A laboratory instrument of 31.5 kg needs a lower shell that closes it toward the bench, lets in cooling air and lets spills out; 2,000 are needed a year. Measured from the spindle's axis and the bench, a steel plate 320 wide has its underside at 34 and its top at 38, with M4 threads at x ±125 and y -110, 185 and 325, and under each thread goes a rubber foot 24 across and 5 high. The body above starts at height 38 and is 330 wide, from y -209, with a front bowed by 14 and corners of 33, to y 365, and a seam comes down it at x ±133, beside each front corner; from the left a condenser's fork, 56 wide and 2.5 thick, slides along the bench at y -110 onto the front left foot and has to be guided.

The shell is wide and shallow with many details on its floor, so I mould it in flame-retardant PC-ABS with a 3 mm wall. Its sides run in by 7 mm toward the bottom, which frees it from the tool.

Six bosses rise to the plate at 34, and one long screw per foot clamps foot, boss and plate together. On average each boss carries 31.5 × 9.81 / 6 = 52 N on about 62 mm², under 1 MPa, so the floor itself is not bent by the weight.

Twenty-four slots of 4 × 50 in the floor take in air and drain spills. Under the floor, two ribs stand 0.4 mm beside the fork, and two shorter ones end 0.4 mm above it. They steer it to the foot and keep it flat on the bench. The front edge arches up by 10 mm between the feet.

The model, in CadQuery:

```python
"""Base."""

import cadquery as cq

half_width, belt_z, top_z, wall, side_draft = 165, 38, 202, 3, 0.6
body_rear = 365
front_line = [(-209, belt_z), (-207.5, 95), (-205, 130), (-199.5, 154), (-187, 175), (-168, 191), (-144, top_z)]
front_bow = 14
corner_r = 33
seam_x = 133
seam_y = -197
foot_h, pad_h = 5, 2.5
base_z, base_taper, arch_r, arch_rise, arch_slope = foot_h + pad_h, 7, 640, 10, 10
feet = [(x, y) for y in (-110, 185, 325) for x in (-125, 125)]
chassis_t = 4
trap_y = feet[0][1]
bracket_t = 2.5
bracket_half = 28
guide_ribs = (-150, -85)


def plan(half, front, bow, corner, rear):
    """The body seen from above: straight sides and a bowed front."""
    outline = (
        cq.Workplane()
        .moveTo(-half, front + bow)
        .threePointArc((0, front), (half, front + bow))
        .lineTo(half, rear)
        .lineTo(-half, rear)
        .close()
    )
    return cq.Sketch().face(outline.val()).vertices("<Y").fillet(corner).reset()


def foot_cones(bottom_r, top_r, z, height):
    """A cone standing at height z over each of the feet."""
    cone = cq.Solid.makeCone(bottom_r, top_r, height)
    return cq.Workplane(origin=(0, 0, z)).pushPoints(feet).eachpoint(lambda loc: cone.moved(loc), True)


def tray(inset):
    """The grey base, inset from its skin; its front arches up between the feet."""
    front, low = front_line[0][0], base_z + inset
    shift = base_taper * (belt_z - low) / (belt_z - base_z)
    sections = [
        plan(half_width - i, front + i, front_bow, corner_r - i, body_rear - i).moved(cq.Location((0, 0, z)))
        for z, i in ((low, inset + shift), (belt_z, inset))
    ]
    arch = (
        cq.Workplane("XZ", origin=(0, 30, -arch_r))
        .circle(arch_r + inset)
        .extrude(60, both=True)
        .rotate((0, 0, 0), (1, 0, 0), -arch_slope)
        .translate((0, front + base_taper, base_z + arch_rise))
    )
    return (
        cq.Workplane()
        .placeSketch(*sections)
        .loft(ruled=True)
        .cut(arch)
        .union(foot_cones(15 - inset, 17 - inset, low - pad_h, pad_h))
    )


base = tray(0).cut(tray(wall))

post_top = belt_z - chassis_t
post_h = post_top - base_z + 0.5
base = base.union(foot_cones(5.5, 5, post_top - post_h, post_h))
base = base.cut(foot_cones(2.7, 2.3, post_top - belt_z, belt_z))

for y, z in ((bracket_half + 1.3, 1), (bracket_half - 7, bracket_t + 0.4)):  # ribs beside and over the condenser's fork
    ribs = (
        cq.Workplane(origin=(sum(guide_ribs) / 2, trap_y, base_z))
        .pushPoints([(0, -y), (0, y)])
        .slot2D(guide_ribs[1] - guide_ribs[0], 2)
        .extrude(z - base_z, taper=1)
    )
    base = base.union(ribs)

# air inlet and drain
slots = cq.Workplane(origin=(0, -40, base_z)).rarray(10, 1, 24, 1).slot2D(50, 4, 90).extrude(wall)
base = base.cut(slots)

for x in (-seam_x, seam_x):  # the seams run on down the base
    seam = cq.Workplane(origin=(x, seam_y, 0)).rect(1.9, 20).extrude(belt_z, taper=side_draft)
    base = base.cut(seam.cut(tray(0.5)))

result = base
```
